Under a mower deck, a V-belt runs in the same space as the flying grass. Enclose it.

Datum: the engine shaft's axis, at the deck's underside. The engine pulley, 145.6 mm in diameter, is on the datum. The generator's, 105.6 mm, is 214 mm behind, and moves up to 17 mm further back for tensioning. The lowest point inside is a screw head, 28.3 mm down. A 45 mm blade hub passes downward on the datum; its flange and bolts turn from 38 mm down.

Six M6 nuts sit in the deck, 96 mm to each side, at 27 mm ahead and 163 and 275 mm behind. Engine bolt heads, 18.5 mm across, stand 70 mm ahead and behind, 100 mm to each side. The deck is flat to 293 mm behind, and slopes down from there. The cover must come off for belt changes. 300 a year.

There are under 10 mm between the lowest screw head and the turning flange, so the floor must be thin and flat. I fold a shallow box from 1.5 mm DC01. Its floor lies 32 to 33.5 mm below the deck, with 3.7 mm free above it and 4.5 mm below.

Inside, the box is 370 mm long and 158 mm wide. That leaves 6.2 mm round the engine pulley in front and at the sides, and nearly 7 mm behind the generator pulley at full tension. The walls stay inside the engine's bolt heads.

Six tabs, 24 mm wide, fold outward against the deck, clear of those heads, each with a 6.6 mm hole. All screws are driven from below; the blade hub comes off first, because its flange can't pass the floor. The blade hub passes a 50 mm hole, 2.5 mm clear all round: enough to turn freely, and little for clippings to enter by. Powder coating follows folding.

The model, in CadQuery:

```python
"""Belt cover. X forward, Y left, Z up; the brief's datum lies at (35, 0, 276)."""

import math
import cadquery as cq

CLEAR = {3: 3.4, 4: 4.5, 5: 5.5, 6: 6.6, 8: 9, 10: 11, 12: 13.5}  # clearance holes
SKIN = 1.5
DECK_T = 4
DECK_TOP = 280
DECK_REAR = -433
DECK_NOSE = (503, 238)
BLADE_X = (DECK_NOSE[0] + DECK_REAR) / 2
BELT_COVER_Y, BELT_COVER_Z, BELT_COVER_X, BELT_COVER_SCREW_X, BELT_COVER_TAB = 79, 244, (-256, 114), (-240, -128, 62), (24, 26)
BLADE_HUB_D = 45
RELIEF = 2  # width of the slots beside the tabs


def bend(plane, centre, start, length):
    """A quarter bend of the sheet about centre, from the angle start, with its length centred on the plane."""
    def at(radius, angle):
        a = math.radians(start + angle)
        return radius * math.cos(a), radius * math.sin(a)

    inner, outer = SKIN, 2 * SKIN
    return (
        cq.Workplane(plane, origin=centre)
        .moveTo(*at(inner, 0))
        .lineTo(*at(outer, 0))
        .threePointArc(at(outer, 45), at(outer, 90))
        .lineTo(*at(inner, 90))
        .threePointArc(at(inner, 45), at(inner, 0))
        .close()
        .extrude(length / 2, both=True)
    )


BELT_COVER_SCREWS = [(x, side * (BELT_COVER_Y + BELT_COVER_TAB[1] - 9)) for side in (-1, 1) for x in BELT_COVER_SCREW_X]

# A box under the deck that keeps clippings off the belt
top = DECK_TOP - DECK_T - SKIN
x0, x1 = BELT_COVER_X
middle = (x0 + x1) / 2
floor_x, floor_y = x1 - x0 - 2 * SKIN, 2 * (BELT_COVER_Y - SKIN)
bend_z = BELT_COVER_Z + SKIN

cover = cq.Workplane("XY", origin=(middle, 0, BELT_COVER_Z - SKIN)).rect(floor_x, floor_y).extrude(SKIN)

# Side wall, with its top edge cut away for the tabs and their reliefs
wall = cq.Workplane("XY", origin=(middle, BELT_COVER_Y, bend_z)).box(
    x1 - x0 - 1, SKIN, top + SKIN - bend_z, centered=(True, False, False)
)
rim = cq.Workplane("XZ", origin=(0, BELT_COVER_Y, top + SKIN))
slots = rim.pushPoints([(x, 0) for x in BELT_COVER_SCREW_X]).rect(BELT_COVER_TAB[0], 4 * SKIN).extrude(-SKIN)
reliefs = (
    rim.pushPoints([(x + i * (BELT_COVER_TAB[0] + RELIEF) / 2, 0) for x in BELT_COVER_SCREW_X for i in (-1, 1)])
    .rect(RELIEF, 6 * SKIN)
    .extrude(-SKIN)
)
wall = wall.cut(slots).cut(reliefs)
wall = wall.union(bend("YZ", (middle, BELT_COVER_Y - SKIN, bend_z), -90, floor_x - 2 * SKIN))

# Tabs for the screws
for x in BELT_COVER_SCREW_X:
    tab_y = BELT_COVER_Y + 2 * SKIN
    tab = cq.Workplane("XY", origin=(x, tab_y, top)).box(
        BELT_COVER_TAB[0], BELT_COVER_TAB[1] - 2 * SKIN, SKIN, centered=(True, False, False)
    )
    wall = wall.union(bend("YZ", (x, tab_y, top - SKIN), 90, BELT_COVER_TAB[0] - 2 * SKIN)).union(tab)

cover = cover.union(wall).union(wall.mirror("XZ"))

# End walls
for x, way, start in ((x0, -1, 180), (x1, 1, -90)):
    end = cq.Workplane("XY", origin=(x + way * SKIN / 2, 0, bend_z)).box(
        SKIN, 2 * (BELT_COVER_Y - 0.5), top + 1 - bend_z, centered=(True, True, False)
    )
    cover = cover.union(bend("XZ", (x - way * SKIN, 0, bend_z), start, floor_y - 2 * SKIN)).union(end)

hub_hole = cq.Workplane("XY", origin=(BLADE_X, 0, BELT_COVER_Z)).circle((BLADE_HUB_D + 5) / 2).extrude(6, both=True)
screw_holes = cq.Workplane("XY", origin=(0, 0, top)).pushPoints(BELT_COVER_SCREWS).circle(CLEAR[6] / 2).extrude(6, both=True)

result = cover.cut(hub_hole).cut(screw_holes)
```
